A hexacopter's body is an open tub that needs a removable weather cover, 2,000 a year. The tub's rim is 208 mm wide at the waist and about 313 mm long, with six shoulders, 54 mm wide at their ends, reaching 154 mm from the centre at 60° steps. Its wall is 3 mm thick and carries a soft gasket, squeezed to 2 mm. Taking the gasket's top as datum, six M3 tapped bosses end level with it, 146 mm from the centre, one in each shoulder. A satellite receiver, 50 mm across, stands 95 mm forward of the centre and reaches 33 mm up; it must see the sky through the cover. The cover bears no flight loads, but sun, rain and frequent removal.

The receiver rules out metal, and sun rules out plastics that chalk. I mould the cover in white ASA with a 2.2 mm wall. Thermoforming would not give the bosses and ribs inside.

A crowned spine, 56 mm high, clears the receiver and sheds water over two sloping wings. The skirt leans in by about 17° and the lobes' sides by 28°, so the mould opens straight up.

Each shoulder gets a lobe with one sunk screw. Its boss stands on the tapped boss below, so tightening does not bend the shell or crush the gasket further. The boss runs up into the roof, which closes the screw's well all round except for the screw hole, and a washer covers that.

Eight small ribs reach down past the gasket and 2 mm inside the rim, with about 0.7 mm play. Those at the waist place the cover sideways, those in the side lobes fore and aft.

CAD program (CadQuery, mm):

```python
"""Canopy."""

import math
import cadquery as cq

ARM_COUNT = 6
SHOULDER_R = 154
BODY_WALL = 3
CORE_SEAM = [(0, -161, 110), (34, -151, 4), (48, -135, 4), (104, -99, 4)]
SHOULDER_SEAM = 27
SHOULDER_FLARE = 12
SHOULDER_INNER_R = 80
CORNER_R = 3.5
CANOPY_WALL = 2.2
CANOPY_LEAN, EAVES_R = 17, 2
CANOPY_TOP = [(0, -143, 125), (35, -135, 4), (47, -119, 4), (85, -88, 4)]  # where the skirt would stand above the crown
CANOPY_END_Y = 162
CANOPY_MIDDLE = dict(crown=56, ridge=(42, 54), foot=(53, 45), wing=(112, 19))
CANOPY_END = dict(crown=21, ridge=(34, 19), foot=(45, 12), wing=(112, -7))
LOBE_H, LOBE_RISE, LOBE_LEAN, LOBE_END_LEAN = 12, 11.5, 28, 5
CANOPY_SCREW_R = 146
CANOPY_SCREW_SEAT = 10.5
LOCATOR_X, LOCATOR_Y = 122, 68  # ribs in the side lobes place the canopy fore and aft, ribs at the waist place it across
SIDES = (1, -1)


def tan(degrees):
    return math.tan(math.radians(degrees))


def anticlockwise(corners):
    area = sum(a[0] * b[1] - b[0] * a[1] for a, b in zip(corners, [*corners[1:], corners[0]]))
    return list(corners) if area > 0 else list(corners)[::-1]


def rounding(before, corner, after, radius):
    """Start, middle and end of the arc that rounds a corner."""
    back, on = (before - corner).normalized(), (after - corner).normalized()
    half = back.getAngle(on) / 2
    reach = radius / math.tan(half)
    return corner + back * reach, corner + (back + on).normalized() * (radius / math.sin(half) - radius), corner + on * reach


def contour(corners, plane):
    """A wire round corners (x, y) or (x, y, radius)."""
    corners = anticlockwise(corners)
    points = [plane.toWorldCoords((c[0], c[1])) for c in corners]
    turns = [rounding(points[i - 1], p, points[(i + 1) % len(points)], c[2]) if len(c) > 2 and c[2] else (p,) for i, (p, c) in enumerate(zip(points, corners))]
    edges = []
    for turn, following in zip(turns, [*turns[1:], turns[0]]):
        if len(turn) > 1:
            edges.append(cq.Edge.makeThreePointArc(*turn))
        edges.append(cq.Edge.makeLine(turn[-1], following[0]))
    return cq.Wire.assembleEdges(edges)


def inset(corners, by):
    """The same outline, moved inward all round."""
    corners, moved = anticlockwise(corners), []
    for i, c in enumerate(corners):
        a, p, b = (cq.Vector(q[0], q[1]) for q in (corners[i - 1], c, corners[(i + 1) % len(corners)]))
        m, n = (cq.Vector(-d.y, d.x).normalized() for d in (p - a, b - p))
        p = p + (m + n) * (by / (1 + m.dot(n)))
        radius = max(c[2] - math.copysign(1, m.cross(n).z) * by, 0.5) if len(c) > 2 and c[2] else 0
        moved.append((p.x, p.y, radius))
    return moved


def mirrored_y(half):
    return [*half, *[(c[0], -c[1], *c[2:]) for c in half[::-1] if c[1]]]


def mirrored_x(half):
    return [*half, *[(-c[0], *c[1:]) for c in half[::-1] if c[0]]]


def level(z):
    """The horizontal plane at z."""
    return cq.Plane.named("XY", (0, 0, z))


def loft(wires, ruled=False):
    return cq.Workplane(obj=cq.Solid.makeLoft(wires, ruled))


def around(part, radius=0):
    """The part once for each arm."""
    return cq.Workplane("XY").polarArray(radius, 0, 360, ARM_COUNT).eachpoint(lambda loc: part.val().moved(loc))


def core_outline(quarter):
    return mirrored_x(mirrored_y(quarter))


def shoulder_outline(half_width, end=SHOULDER_R):
    return mirrored_y([(SHOULDER_INNER_R, -half_width - (end - SHOULDER_INNER_R) * tan(SHOULDER_FLARE)), (end, -half_width, CORNER_R)])


def canopy_section(y, row, wall):
    """Across the canopy: the crowned spine, its two steps and the wings."""
    drop, pull = 1.06 * wall, 0.25 * wall
    crown, (x1, z1), (x2, z2), (x3, z3) = row["crown"] - drop, *[(x - pull, z - drop) for x, z in (row["ridge"], row["foot"], row["wing"])]
    half = [(x1, z1, 6 - wall), (x2, z2, 6 + wall), ((x2 + x3) / 2, (z2 + z3) / 2 + 2, 300), (x3, z3), (x3, -16)]
    return contour(mirrored_x([(0, crown + 1, 7.5 * x1), *half]), cq.Plane.named("XZ", (0, y, 0)))


def lobe_roof(wall):
    """The plane of a lobe's top, a wall further in."""
    rise = math.radians(LOBE_RISE)
    return cq.Plane(
        origin=(SHOULDER_R - 1, 0, LOBE_H - 1.02 * wall),
        xDir=(math.cos(rise), 0, -math.sin(rise)),
        normal=(math.sin(rise), 0, math.cos(rise)),
    )


def canopy_form(wall=0, below=0):
    """The canopy's outside, or with a wall the room in it."""
    roof = loft([canopy_section(y, row, wall) for y, row in ((-CANOPY_END_Y, CANOPY_END), (0, CANOPY_MIDDLE), (CANOPY_END_Y, CANOPY_END))])

    rows = ((-below, CORE_SEAM, -below * tan(CANOPY_LEAN)), (CANOPY_MIDDLE["crown"] + 2, CANOPY_TOP, 0))
    dome = loft([contour(inset(core_outline(quarter), 1.05 * wall + by), level(z)) for z, quarter, by in rows], ruled=True)
    dome = dome.intersect(roof)
    if not wall:
        roof_edges, skirt_edges = [], []
        for face in dome.faces().vals():
            (roof_edges if face.BoundingBox().zmin > 1 else skirt_edges).extend(face.Edges())
        eaves = [edge for edge in skirt_edges if any(edge.isSame(other) for other in roof_edges)]
        dome = dome.newObject(eaves).fillet(EAVES_R)

    rows = [(z, shoulder_outline(SHOULDER_SEAM - 1.15 * wall - z * tan(LOBE_LEAN) + (wall + z * tan(LOBE_END_LEAN)) * tan(SHOULDER_FLARE), SHOULDER_R - wall - z * tan(LOBE_END_LEAN))) for z in (-below, 30)]
    lobe = loft([contour([(x, y, r[0] - wall if r else 0) for x, y, *r in corners], level(z)) for z, corners in rows], ruled=True)
    lobe = lobe.cut(cq.Workplane(lobe_roof(wall)).rect(400, 400).extrude(100))
    if not wall:
        lobe = lobe.faces(">Z").edges("not <X").fillet(1.5)

    return dome.union(around(lobe))


def canopy_screw_holes():
    hole = (
        cq.Workplane("XZ")
        .polyline([
            (0, 0),
            (1.7, 0),
            (1.85, CANOPY_SCREW_SEAT),
            (3.65, CANOPY_SCREW_SEAT),
            (3.9, CANOPY_SCREW_SEAT + 8),
            (0, CANOPY_SCREW_SEAT + 8),
        ])
        .close()
        .revolve(360, (0, 0, 0), (0, 1, 0))
    )
    return around(hole, CANOPY_SCREW_R)


def canopy_locator(lean, height):
    """A rib that finds the body's rim, inside a wall that faces +x from the origin and leans in."""
    edge = -BODY_WALL - 0.3
    side = [(edge - 4, -4), (edge - 0.8, -4), (edge, 0), (-1.2, 0), (-1.2 - height * tan(lean), height), (edge - 5, height)]
    front = [(-0.7, -5), (0.7, -5), (1, height + 1), (-1, height + 1)]
    return (
        cq.Workplane("XZ").polyline(side).close().extrude(2, both=True)
        .intersect(cq.Workplane("YZ", origin=(-12, 0, 0)).polyline(front).close().extrude(12))
    )


waist, flank = CORE_SEAM[-1][0], SHOULDER_SEAM + (SHOULDER_R - LOCATOR_X) * tan(SHOULDER_FLARE)

boss = loft([contour([(SHOULDER_R - 1.6, -r), (SHOULDER_R - 1.6, r), (CANOPY_SCREW_R - r, r, r - 0.3), (CANOPY_SCREW_R - r, -r, r - 0.3)], level(z)) for z, r in ((0, 4.4), (LOBE_H + 3, 5.7))], ruled=True)
boss = boss.cut(cq.Workplane(lobe_roof(CANOPY_WALL / 2)).rect(400, 400).extrude(100))  # it ends inside the roof, which closes the screw's well all round

waist_locator = canopy_locator(CANOPY_LEAN, 19)
lobe_locator = canopy_locator(LOBE_LEAN, 12.5)
waist_ribs, lobe_ribs = cq.Workplane("XY"), cq.Workplane("XY")
for turn in (0, 180):
    for end in SIDES:
        waist_ribs.add(
            waist_locator
            .translate((waist, end * LOCATOR_Y, 0))
            .rotate((0, 0, 0), (0, 0, 1), turn)
        )
        lobe_ribs.add(
            lobe_locator
            .rotate((0, 0, 0), (0, 0, 1), end * (90 - SHOULDER_FLARE))
            .translate((LOCATOR_X, end * flank, 0))
            .rotate((0, 0, 0), (0, 0, 1), turn)
        )

canopy = (
    canopy_form()
    .cut(canopy_form(CANOPY_WALL, 1))
    .union(around(boss))
    .union(waist_ribs)
    .union(lobe_ribs)
    .cut(canopy_screw_holes())
)

result = canopy
```
